A 23 kg transformer stands on two supports inside a steel cabinet, one under each end. Please design the support; we use 2,400 a year.

Take the middle of the support's footprint, on the floor's upper face, as the datum. The floor is 1.5 mm sheet steel. On top lies a rubber pad, 22 wide and 116 long, with its underside 35 mm above the floor. Two M8 weld studs rise through the pad on its centre line, 98 mm apart. Washers on the floor's anchor bolts come within 34 mm of the centre line on the outer side.

The load is half the transformer's weight, about 113 N, straight down. The cabinet stands indoors, and its welded body is powder-coated.

The support has to put a flat, weldable top 35 mm above thin sheet and spread the load into it. A top-hat channel does this in one piece with four bends. I cut it by laser from 2 mm steel and fold it on the brake, with a gooseneck punch because the walls stand close together.

The top is 40 wide. After the bends 32 mm of it stays flat, which carries the 22 mm pad and the studs' feet. The length is 116, the same as the pad's, so the rubber is supported to its ends.

Each foot reaches 12 mm out from the wall and leaves about 10 mm flat for the spot-welding electrodes. That makes the channel 64 wide over its feet, or 32 from the centre line, and clears the anchor washers by 2 mm. The ends stay open, so powder reaches the inside.

The part in CadQuery (millimetres):

```python
"""Bearer. A top-hat channel under each end of the transformer."""

import cadquery as cq

HEAVY = 2  # thickness of the sheet
BEARER_L = 116
BEARER_W = 40
BEARER_H = 35
BEARER_FOOT = 12

outer = BEARER_W / 2
inner = outer - HEAVY
top_bend = outer - 2 * HEAVY  # where the top meets its bend
foot_bend = inner + 2 * HEAVY  # where the foot meets its bend

# Half of the section, with square bends of inside radius HEAVY, mirrored across x = 0
result = (
    cq.Workplane("XZ")
    .moveTo(0, BEARER_H)
    .hLineTo(top_bend)
    .tangentArcPoint((outer, BEARER_H - 2 * HEAVY), relative=False)
    .vLineTo(2 * HEAVY)
    .tangentArcPoint((foot_bend, HEAVY), relative=False)
    .hLineTo(outer + BEARER_FOOT)
    .vLineTo(0)
    .hLineTo(foot_bend)
    .tangentArcPoint((inner, 2 * HEAVY), relative=False)
    .vLineTo(BEARER_H - 2 * HEAVY)
    .tangentArcPoint((top_bend, BEARER_H - HEAVY), relative=False)
    .hLineTo(0)
    .mirrorY()
    .extrude(BEARER_L / 2, both=True)
)
```
